A plastic drive wheel must not sit directly on its steel shaft: the torque would round out the plastic. Please design the piece between them.

Measure from the shaft's shoulder, outward. Up to 0 the shaft is 12 mm round. From 0 to 21.5 it is a hexagon, 10 mm across flats. At 22 comes a washer, 16 mm outside and 8.4 inside, under an M8 lock nut. The nut's clamping force must never go through the wheel. The wheel is moulded in ASA, and its hub is 21.8 mm outside, over the same 22 mm of length.

Torque reaches 4.5 N·m and reverses. The wheel must not creep along the shaft. It works outdoors, in wet grass. Each mower has two, so 40,000 a year.

Brass doesn't rust, cuts fast from bar and takes a broach, so the sleeve is turned, knurled, parted off and then broached.

It is 22 mm long, from shoulder to washer. The hexagon ends 0.5 mm short of the washer, so the nut clamps the sleeve against the shoulder and nothing else. The broached hexagon is 10.05 across flats, 0.05 over the shaft's, which slides on by hand with little backlash.

Outside it is 16 mm, which leaves 2.9 mm of plastic round it. It is laid in the wheel's mould, and the ASA flows into its knurl. At 4.5 N·m the surface carries 4,500 / 8 = 560 N over about 955 mm², or 0.6 MPa. A groove 3 mm wide and 0.8 deep near the middle fills with plastic and stops the wheel from creeping off.

The model, in OpenSCAD:

```openscad
/*
Wheel sleeve. Here z = 0 is the face under the washer; the shaft's shoulder, the brief's 0, lies at z = -22, and +z points outward.
*/

$fn = 96;

eps = 0.01;

WHEEL_HUB_Z = -22;
// the brass drive sleeve in the hub
SLEEVE_D = 16;
SLEEVE_NECK = 14.4;
SLEEVE_GROOVE = [-12.5, -9.5];
SHAFT_HEX = 10;
SLEEVE_HEX = SHAFT_HEX + 0.05;


// The outline of a hexagon with a flat on +x.
module hexagon(flats) {
    rotate(30)
        circle(r = flats / sqrt(3), $fn = 6);
}

// The outside of the drive sleeve: a groove and a knurl key it in the wheel; the knurl is drawn plain
module sleeve_blank() {
    difference() {
        tube(SLEEVE_D, 0, WHEEL_HUB_Z, 0);
        tube(SLEEVE_D + 1, SLEEVE_NECK, SLEEVE_GROOVE[0], SLEEVE_GROOVE[1]);
    }
}

module tube(outside, inside, start, end) {
    translate([0, 0, start])
        linear_extrude(end - start)
            difference() {
                circle(d = outside);
                if (inside > 0)
                    circle(d = inside);
            }
}

module sleeve() {
    difference() {
        sleeve_blank();
        translate([0, 0, WHEEL_HUB_Z - eps])
            linear_extrude(-WHEEL_HUB_Z + 2 * eps)
                hexagon(SLEEVE_HEX);
    }
}

sleeve();
```
